Two fins hang below an aircraft's rear motor pods to steady its heading. Each is made of two opposite shells; you design one, used once in each fin, 200 a year.

Datum: the pod's vertical axis, and the underside of its cap; x aft, z up. The pod has a radius of 170 and rises from the cap. A 10 mm foot plate hangs 1 mm below the cap, from x 48 to 142; it is part of a ring round the axis, with radii of 65 and 142. From the plate's underside at x 95 a welded box post runs down for 520 mm, leaning 20° aft. It is 60 mm across the fin and 40 mm along it. The shells are held by this post alone and must not touch the pod.

About 0.4 m² of side area is wanted, mostly aft of the axis, and nothing lower than z -1000. A 35 m/s side gust gives some 400 N, 350 mm below the cap and 390 mm aft of the axis. Rain gets everywhere.

The skin is large, shallow and lightly loaded, so it is pressed from 0.8 mm 5052-H32. The opposite shell is its mirror image.

Inside, the shell is flat at 30.1 mm from the middle plane: half the post and a 0.1 mm glue line. The leading edge rounds in over 85 mm, and the trailing edge tapers over 210 mm.

The top edge stays 5 mm below the cap. Behind the pod the shell rises 137 mm higher, 2 mm clear of the cowl, which adds area aft without more depth. A shallow notch goes round the foot plate and leaves 5 mm under it for the post's weld. It is cut from x 48 to 142; where the skin passes, 30 mm off the middle plane, the ring spans only x 57 to 139, so at least 3 mm stay clear. With its flange, the rounded tip reaches down to z -870.

Measured along the leaning post, the gust acts 420 mm from the foot plate. Its 168 N m reaches the post as a pair of 2.8 kN forces, 60 mm apart. Spread over 520 x 40 mm of glue, that is about 0.13 MPa. The gust also pushes 160 mm aft of the post's line, and twists it with 64 N m: another 1.1 kN on each side, across the post. Together they make 0.14 MPa. The rim's flange adds 7% to the side area; with it they stay under 0.16 MPa.

A flange 12 mm wide stays on the pressed rim, along the middle plane, and is glued to the opposite shell's. Without it the two shells would meet edge to edge on 0.8 mm of sheet, which pressings of this length can't be relied on to match, and a seam that opens lets the skins flap. The bend at the flange's root, 2 mm inside, isn't drawn; it leaves 10 mm flat for the glue. The edges of the flange, the top with its notch, and the drain hole are broken by 0.2 mm on both faces, by hand and before painting; that isn't drawn either.

Rain enters at the open top, and with no way out it would fill the fin with some 20 litres. Each shell therefore has a 6 mm drain hole at x 762, z -845; only a few millilitres stay below it.

The trim's inner corner behind the pod, at x 172, z -5, could start a crack if it were sharp. It has a radius of 4 mm, like the notch's.

The model, in CadQuery:

```python
"""Hanging fin half. x runs aft and y up: the pod's axis is at x 2710, the underside of its cap at y 2003.
z = 0 is the fin's middle plane, and the shell bulges toward +z."""

import math
import cadquery as cq

BOND = 0.1  # glue line

FRAME_Z = 2180
POD_R = 170
POD_FLOOR = -177

FIN_SKIN = 0.8
FIN_POST = (60, 40)
FOOT_PLATE_T = 10
FOOT_PLATE_X = 48
FOOT_PLATE_R = 142
FOOT_PLATE_GAP, FIN_GAP = 1, 5  # the foot stands clear of the pod's cap; the skins stand clear of the cap, and of the post's weld
FIN_TOP, FIN_X = FRAME_Z + POD_FLOOR - FIN_GAP, 2710
FIN_ROOT = FRAME_Z + POD_FLOOR - FOOT_PLATE_GAP - FOOT_PLATE_T
FIN_NOTCH = [(FIN_X + FOOT_PLATE_R, FIN_TOP), (FIN_X + FOOT_PLATE_R, FIN_ROOT - FIN_GAP, 4), (FIN_X + FOOT_PLATE_X, FIN_ROOT - FIN_GAP, 4), (FIN_X + FOOT_PLATE_X, FIN_TOP)]  # round the foot
FIN_FLANGE = 12  # the bend at its root, 2 inside, isn't drawn
DRAIN_D, FIN_DRAIN = 6, (FIN_X + 762, FRAME_Z + POD_FLOOR - 845)  # just above the tip's lowest point

# corners (x, y, radius, width of the rounding along the edge that follows), anticlockwise
FIN_RIM = [(2610, 2210, 12, 85), (2912, 1370, 170, 75), (3515, 1126, 28, 210), (3265, 2000, 95, 50)]
FIN_HALF = FIN_POST[0] / 2 + BOND  # half the thickness inside
# the outline that it is trimmed to
FIN_KEEP = [(2500, FIN_TOP), (2500, 1000), (3600, 1000), (3600, 2300), (FIN_X + POD_R + 2, 2300), (FIN_X + POD_R + 2, FIN_TOP, 4), *FIN_NOTCH]


def shape_of(outline, z=0):
    """A closed outline from its corners, (x, y) or (x, y, radius)."""
    points = [cq.Vector(p[0], p[1]) for p in outline]
    bends = []
    for k, corner in enumerate(outline):
        point = points[k]
        radius = corner[2] if len(corner) > 2 else 0
        if not radius:
            bends.append((point,))
            continue
        back = (points[k - 1] - point).normalized()
        ahead = (points[(k + 1) % len(points)] - point).normalized()
        half_angle = back.getAngle(ahead) / 2
        reach = radius / math.tan(half_angle)
        middle = point + (back + ahead).normalized() * (radius / math.sin(half_angle) - radius)
        bends.append((point + back * reach, middle, point + ahead * reach))

    start = bends[-1][-1]
    path = cq.Workplane("XY", origin=(0, 0, z)).moveTo(start.x, start.y)
    for bend in bends:
        path = path.lineTo(bend[0].x, bend[0].y)
        if len(bend) > 1:
            path = path.threePointArc((bend[1].x, bend[1].y), (bend[2].x, bend[2].y))
    return path.close()


def pillow(inner):
    """The solid that a fin's half covers (inner), or that it fills out to."""
    wall = 0 if inner else FIN_SKIN
    lines = []
    for a, b in zip(FIN_RIM, FIN_RIM[1:] + FIN_RIM[:1]):
        point = cq.Vector(a[0], a[1])
        lines.append((point, (cq.Vector(b[0], b[1]) - point).normalized(), a[3]))
    rings = []
    for angle in (-8, *range(6, 91, 7)):
        flat, rise = math.cos(math.radians(angle)), math.sin(math.radians(angle))
        rounding = [wide * (1 - flat) * (1 if angle > 0 else -0.2) for _, _, wide in lines]
        insets = [FIN_SKIN - wall * flat + inset for inset in rounding]
        corners = []
        for k, (point, way, _) in enumerate(lines):
            before = lines[k - 1][1]
            p = point + cq.Vector(-way.y, way.x) * insets[k]
            q = point + cq.Vector(-before.y, before.x) * insets[k - 1]
            corner = p + way * ((q - p).cross(before).z / way.cross(before).z)
            radius = max(FIN_RIM[k][2] - min(rounding[k - 1], rounding[k]) * 0.6, 4) + wall * flat
            corners.append((corner.x, corner.y, radius))
        rings.append(shape_of(corners, (FIN_HALF + wall) * rise).val())
    return cq.Workplane(obj=cq.Solid.makeLoft(rings, True))


# the trim below takes off the glue line
flange = shape_of([corner[:3] for corner in FIN_RIM]).offset2D(FIN_FLANGE).extrude(BOND / 2 + FIN_SKIN)
keep = shape_of(FIN_KEEP, BOND / 2).extrude(100)
drain = cq.Workplane("XY").moveTo(*FIN_DRAIN).circle(DRAIN_D / 2).extrude(100)

result = pillow(False).union(flange).cut(pillow(True)).intersect(keep).cut(drain)
```
